This body backs the squeezed tube of a small peristaltic pump. Datum: shaft axis, front rim z 0, ports toward +y; mm.
- Panel at z -22: M3 screws from behind, x ±24.5.
- Rollers sweep radius 14.7 at z -7, widening 0.6° forwards. Rotor's rear face: 25 across, z -16. Tube 4.5 x 2.79, closed to 0.8 of two walls.
- Fittings at x ±10.3, z -7: 9.5 foot standing on y 30.1; neck 7.2 with 5.2 flats, 1.75 long; 8.5 square collar inside.
- Motor plate 38 square, z -18 to -22: 20 bore, M3 threads on a 31 square.
- Shaft seal 15 x 3, front z -16.6.
- Cover 42.5 x 52, centred y 4.75: pegs at 0/180/270° on a 38.2 circle, heads 3, necks 1.7 x 1.55, turned 12.5° clockwise home. It latches behind a nub 1.8 high, left edge, y 22.3.
Torque 0.88 N m; bleach and ethanol splashes; 5,000 yearly.

The track's gap matters most, so I want a stiff plastic that water and bleach leave alone: injection-moulded PPS with 40% glass. The tube's walls total 1.71 mm. A track 32.3 mm across at the rim, drafted 0.6° like the rollers, has a radius of 16.08 mm at z -7. That leaves 1.38 mm, or 0.81 of two walls.

Pockets from behind thin the thick walls, and ribs between them back the track. The floor is closed except for the seal's 15 mm seat and the screw holes. Behind it a spigot with six crush ribs, 20.06 mm across, centres the track in the plate's bore without play.

The keyholes are 3.2 mm wide where the pegs enter and 2 mm where they lock. Their lips are ramped by 2.5°, to draw the cover down. The fittings drop into 5.4 mm slots, open to the front. Two side lugs have 4 mm holes for heat-set M3 inserts.

The model, in build123d:

```python
"""Housing."""

from math import cos, radians, sin, tan
from build123d import *

HEAD_W, HEAD_H, HEAD_R, RIM_R = 43, 52.5, 3, 0.5
HEAD_MID = (HEAD_H - HEAD_W) / 2
BODY_DEPTH, FLANGE_T = 19, 3
BACK = BODY_DEPTH + FLANGE_T
FLANGE_W, FLANGE_H, FLANGE_R = 49, 58.5, 4
DRAFT, FINE_DRAFT = 2, 0.6
TRACK_D, CHAMBER_DEPTH, RECESS_D, RECESS_DEPTH = 32.3, 16, 26.5, 0.4
STEP_DEPTH, STEP_END = 13.9, 3  # a step at the track's foot keeps the tube under the rollers
THROAT_W, BAY_W, BAY_TOP = 31, 34.5, 28.6
RIB_W, RIB_TIP = 3.2, 17
SCREW_SQUARE, WELL_D, CLEAR_D = 31, 7.2, 3.4
LUG_PITCH, LUG_W, LUG_NOSE, LUG_SLOPE = 49, 7.5, 10.5, 25
INSERT_D = 4
INSERT_HOLE = 7.5
CORE_R, CORE_W, CORE_RIB, CORE_TOP, CORE_L = 18.6, 3, 1.4, 26.3, 7  # coring from behind
REGISTER_D, REGISTER_L, CRUSH = 20, 1.8, 0.03  # a round spigot with six crush ribs centres the track on the motor plate, without play
SEAL_D = 15
PORT_PITCH, TUBE_DEPTH = 20.6, 7
SEAT_Y, SEAT_D, GATE_W, SLOT_W, LEAD_IN = 30.1, 9.9, 9.7, 5.4, 0.5
NUB_Y, NUB_L, NUB_W, NUB_H = 22.3, 4.5, 2.6, 1.8
PEG_CIRCLE, PEG_ANGLES, UNLOCK, PEG_STOP = 38.2, (0, 180, 270), 12.5, 2.3
KEY_D = 3.2
KEY_W = 2
LIP_T = 1.5
LIP_RAMP = 2.5
NECK_D = 7.2
NECK_L = 1.75
PLATE_W = 38
PLATE_T = 4
PLATE_R = 3
PLATE_FACE = BACK - PLATE_T
HIGH = (Align.CENTER, Align.CENTER, Align.MAX)
OUTWARD = (Align.MIN, Align.CENTER)
UPWARD = (Align.CENTER, Align.MIN)


def level(z):
    return Plane.XY.offset(z)


def polar(r, angle):
    return r * cos(radians(angle)), r * sin(radians(angle))


def spread(depth, angle):
    """How much a drafted size grows across, over that depth."""
    return 2 * depth * tan(radians(angle))


def around(angles, r=0):
    return Locations(*[Rot(Z=angle) * Pos(r, 0) for angle in angles])


def keyhole_way():
    """The arc that the first peg follows."""
    return Edge.make_circle(PEG_CIRCLE / 2, start_angle=-PEG_STOP, end_angle=UNLOCK)


def make_rear_coring():
    # What is open to the housing's back: the motor plate's recess, the rooms under the keyholes, the pockets in the thick walls, the insert holes
    with BuildPart() as key_room:
        with BuildSketch(level(-BACK)):
            SlotArc(keyhole_way(), KEY_D + spread(BACK - LIP_T, 0.5))
        extrude(amount=BACK, taper=0.5)
        split(bisect_by=level(-LIP_T).rotated((LIP_RAMP, 0, 0)), keep=Keep.BOTTOM)
    span = key_room.part.bounding_box()
    with BuildPart() as coring:
        with BuildSketch(level(-BACK)):
            RectangleRounded(PLATE_W + 0.6, PLATE_W + 0.6, PLATE_R)
        extrude(amount=PLATE_T, taper=FINE_DRAFT)
        with Locations(level(-PLATE_FACE)):
            Cylinder(REGISTER_D / 2 - 0.12, REGISTER_L, align=HIGH, mode=Mode.SUBTRACT)
        chamfer(coring.edges().filter_by(GeomType.CIRCLE).filter_by_position(Axis.Z, 1 - BACK, -PLATE_FACE - 1), 0.3)
        with Locations(level(-PLATE_FACE)), PolarLocations(REGISTER_D / 2 + CRUSH - 0.5, 6, 15):
            Cylinder(0.5, REGISTER_L - 0.4, align=HIGH, mode=Mode.SUBTRACT)
        with BuildSketch(level(-BACK)), Locations((0, CORE_TOP)):
            RectangleRounded(HEAD_W - 1, CORE_L + 0.4, 0.8)
        extrude(amount=FLANGE_T, taper=FINE_DRAFT)
        with BuildSketch(level(-BODY_DEPTH)), Locations((0, CORE_TOP)), GridLocations(BAY_W + 5, 0, 2, 1):
            SlotOverall(CORE_L, 2, rotation=90)
        extrude(amount=CHAMBER_DEPTH - 1, taper=FINE_DRAFT)
        with around(PEG_ANGLES):
            add(key_room.part)
        # The pockets leave a rib on each side of these rooms, which backs the track
        with BuildSketch(level(-BACK)), around(PEG_ANGLES, CORE_R):
            with Locations((0, span.max.Y + CORE_RIB + CORE_W / 2)):
                Circle(CORE_W / 2)
            with Locations((0, span.min.Y - CORE_RIB - CORE_W)):
                SlotOverall(2 * CORE_W, CORE_W, rotation=90)
        extrude(amount=BACK - 2, taper=FINE_DRAFT)
        with BuildSketch(level(-BACK)), GridLocations(LUG_PITCH, 0, 2, 1):
            Circle(INSERT_D / 2)
        extrude(amount=INSERT_HOLE, taper=FINE_DRAFT)
    return coring.part


def make_port_seats(height=3):
    """Each fitting's round seat, the open way to it, and the slot for its neck."""
    ledge = Plane((0, SEAT_Y, -TUBE_DEPTH), x_dir=(-1, 0, 0), z_dir=(0, 1, 0))
    gate = [(GATE_W / 2, -LEAD_IN), (GATE_W / 2, 0), (GATE_W / 2 + 1.2, height)]
    with BuildPart() as way:
        with BuildSketch(level(-TUBE_DEPTH)), Locations((0, SEAT_Y)):
            Polygon(*[(-x, y) for x, y in reversed(gate)], *gate, align=None)
        extrude(amount=TUBE_DEPTH)
        # The ledge's mouth is a wedge that finds the neck
        with BuildSketch(Plane.YZ), Locations((SEAT_Y, 0)):
            Polygon((-LEAD_IN, 0), (-LEAD_IN, -TUBE_DEPTH), (0, -TUBE_DEPTH), (0, -3 * LEAD_IN), align=None)
        extrude(amount=GATE_W, both=True, mode=Mode.SUBTRACT)
    with BuildPart() as seats:
        with BuildSketch(ledge), GridLocations(PORT_PITCH, 0, 2, 1):
            Circle(SEAT_D / 2)
        extrude(amount=height, taper=-30)
        with GridLocations(PORT_PITCH, 0, 2, 1):
            add(way.part)
        with BuildSketch() as slot:
            Circle(NECK_D / 2 + 0.1)
            Rectangle(SLOT_W, 2 * NECK_D, mode=Mode.INTERSECT)
            Rectangle(SLOT_W, TUBE_DEPTH, align=UPWARD)
        with BuildSketch(ledge), GridLocations(PORT_PITCH, 0, 2, 1):
            add(slot.sketch)
        extrude(amount=-NECK_L - 0.2)
    return seats.part


def make_lug():
    with BuildPart() as lug:
        with BuildSketch(level(-BACK)), Locations((LUG_PITCH / 2 - 4, 0)):
            SlotCenterToCenter(8, LUG_W)
        extrude(amount=BACK, taper=DRAFT)
        split(bisect_by=Plane((LUG_PITCH / 2, 0, -LUG_NOSE)).rotated((0, LUG_SLOPE, 0)), keep=Keep.BOTTOM)
        fillet(lug.faces().filter_by(GeomType.PLANE).sort_by(Axis.Z)[-1].edges(), 2.4)
    return lug.part


grown, lug = spread(BODY_DEPTH, DRAFT), make_lug()
with BuildPart() as housing:
    with BuildSketch(level(-BACK)), Locations((0, HEAD_MID)):
        RectangleRounded(FLANGE_W, FLANGE_H, FLANGE_R)
    extrude(amount=FLANGE_T, taper=DRAFT)
    fillet(housing.edges().group_by(Axis.Z)[-1], 1.2)
    with BuildSketch(level(-BODY_DEPTH)), Locations((0, HEAD_MID)):
        RectangleRounded(HEAD_W + grown, HEAD_H + grown, HEAD_R + grown / 2)
    extrude(amount=BODY_DEPTH, taper=DRAFT)
    fillet(housing.faces().filter_by(Plane.XY).sort_by(Axis.Z)[1].inner_wires()[0].edges(), 0.7)
    fillet(housing.edges().group_by(Axis.Z)[-1], RIM_R)

    # Two mounting lugs, blended into wall and flange
    body = housing.part
    with PolarLocations(0, 2):
        add(lug)
    fillet([e for e in new_edges(body, lug, Rot(Z=180) * lug, combined=housing.part) if e.bounding_box().max.Z > 0.1 - BACK], 0.5)

    # Pump chamber: track, throat, two bays with a rib between them, and the four screw wells
    with BuildSketch(mode=Mode.PRIVATE) as chamber:
        Circle(TRACK_D / 2)
        Rectangle(THROAT_W, SCREW_SQUARE / 2, align=UPWARD)
        with Locations((0, BAY_TOP)):
            Rectangle(BAY_W, BAY_TOP - SCREW_SQUARE / 2, align=(Align.CENTER, Align.MAX))
            SlotOverall(2 * (BAY_TOP - RIB_TIP), RIB_W, rotation=90, mode=Mode.SUBTRACT)
        fillet(chamber.vertices().group_by(Axis.Y)[-1], 1.5)
        with GridLocations(SCREW_SQUARE, SCREW_SQUARE, 2, 2):
            Circle(WELL_D / 2)
        fillet([v for v in chamber.vertices() if abs(v.X) > THROAT_W / 2 - 0.1 and 0 < v.Y < SCREW_SQUARE / 2 + WELL_D], 0.8)
    extrude(chamber.sketch.mirror(Plane.XY), amount=CHAMBER_DEPTH, taper=FINE_DRAFT, mode=Mode.SUBTRACT)
    fillet([e for floor in housing.faces().filter_by(Plane.XY).group_by(Axis.Z)[-2] for e in floor.edges()], 0.4)
    fillet([e for mouth in housing.faces().sort_by(Axis.Z)[-1].inner_wires() for e in mouth.edges()], 0.3)
    with BuildSketch(level(-CHAMBER_DEPTH)):
        Circle(TRACK_D / 2 + 0.5)
        split(bisect_by=Plane.XZ.offset(-STEP_END))
    extrude(amount=CHAMBER_DEPTH - STEP_DEPTH, taper=DRAFT)

    # In the floor: the recess for the rotor's rear cheek, the seal's seat and the screw holes
    with BuildSketch(level(-CHAMBER_DEPTH - RECESS_DEPTH)):
        Circle(RECESS_D / 2)
    extrude(amount=CHAMBER_DEPTH + RECESS_DEPTH - STEP_DEPTH, taper=-DRAFT, mode=Mode.SUBTRACT)
    with Locations(level(-CHAMBER_DEPTH - RECESS_DEPTH)):
        CounterSinkHole(SEAL_D / 2, SEAL_D / 2 + 0.2, counter_sink_angle=60)
    with Locations(level(-CHAMBER_DEPTH)), GridLocations(SCREW_SQUARE, SCREW_SQUARE, 2, 2):
        Cylinder(CLEAR_D / 2, BACK, align=HIGH, mode=Mode.SUBTRACT)
    add(make_port_seats(), mode=Mode.SUBTRACT)
    add(make_rear_coring(), mode=Mode.SUBTRACT)

    # Keyholes: the pegs go in at the wide end and stop at the narrow one
    with BuildSketch(), around(PEG_ANGLES):
        SlotArc(keyhole_way(), KEY_W)
        with Locations(polar(PEG_CIRCLE / 2, UNLOCK)):
            Circle(KEY_D / 2)
    extrude(amount=-LIP_T - 0.2, mode=Mode.SUBTRACT)

    # The nub that the cover's latch catches behind
    with BuildSketch(level(-RIM_R)) as nub:
        with Locations((-HEAD_W / 2, NUB_Y)):
            Rectangle(NUB_W, NUB_L, align=OUTWARD)
        fillet(nub.vertices().group_by(Axis.X)[0], 1.4)
        fillet(nub.vertices().group_by(Axis.X)[-1], 0.4)
    extrude(amount=NUB_H + RIM_R, taper=DRAFT)
    fillet(housing.edges().group_by(Axis.Z)[-1], 0.2)

result = housing.part
```
